A box lid, 242 mm square outside, has a strip along each edge that hangs down over the box. This one serves the two edges where the lid is screwed to the box. Heights are taken down from the lid's top face; x = 0 is the middle of the edge.

- Lid panel: 6 mm thick, 234 mm square, top flush with the strip. A tongue 3 mm thick along its underside stands out 1.8 mm all round; its corners are rounded to 4 mm.
- Two M3 screws pass from outside into nuts in the box wall, at x = ±55, 18 mm down. The wall bears on the strip's inner face.
- At the corners the strips follow each other round, and the outside must show no groove.
- Openings in the box begin 35 mm down and must stay free.
- The box hangs on these screws when the robot is lifted by its lid: about 10 N.
- Twenty strips a year.

Between the lid's 242 mm and the panel's 234 there are 4 mm a side, so the strip is 4 mm plywood, routed from its inner face.

It hangs 27 mm down. That leaves 9 mm of wood below the screws' centres and keeps 8 mm above the box's openings. The two holes are 3.4 mm for M3. At 10 N over the screws the wood is hardly loaded; it is the edge distance that matters, so that a tightened screw doesn't split it.

The panel's tongue enters a groove 3.2 wide and 2 deep, which holds the panel level while the glue sets and leaves 2 mm of wood outside.

The strip is 238 mm long. One end covers the end of the next strip, and the other butts against the strip before it, so all four can follow round the lid. The groove stops 2 mm short of the covering end, which would otherwise show it at the corner, and runs out at the hidden one.

The model, in CadQuery:

```python
"""Drilled skirt."""

import cadquery as cq

LID_TOP = 81
M3_CLEAR = 3.4
LID_S = 242
SKIRT_H, SKIRT_T = 27, 4
PANEL_T = 6
LID_SCREWS, LID_SCREW_Z = (-55, 55), 63  # along the edge; height above the box's lower edge, as LID_TOP
GROOVE = 2  # depth of the groove
WOOD_PLAY = 0.2
TONGUE_T = 3
SKIRT_HOLES = [(x, LID_SCREW_Z - LID_TOP + SKIRT_H) for x in LID_SCREWS]


def make_skirt():
    """Outer face on z = 0, lower edge on y = 0; its end at -x covers the next strip's end."""
    wide = TONGUE_T + WOOD_PLAY
    return (
        cq.Workplane("XY", origin=(-LID_S / 2, 0, 0))
        .box(LID_S - SKIRT_T, SKIRT_H, SKIRT_T, centered=False)
        # stopped groove for the panel's tongue
        .copyWorkplane(cq.Workplane("XY", origin=(0, 0, SKIRT_T)))
        .pushPoints([(GROOVE, SKIRT_H - PANEL_T + TONGUE_T / 2)])
        .slot2D(LID_S, wide)
        .cutBlind(-GROOVE)
    )


blank = make_skirt()
result = (
    blank.copyWorkplane(cq.Workplane("XY", origin=(0, 0, SKIRT_T)))
    .pushPoints(SKIRT_HOLES)
    .hole(M3_CLEAR)
)
```
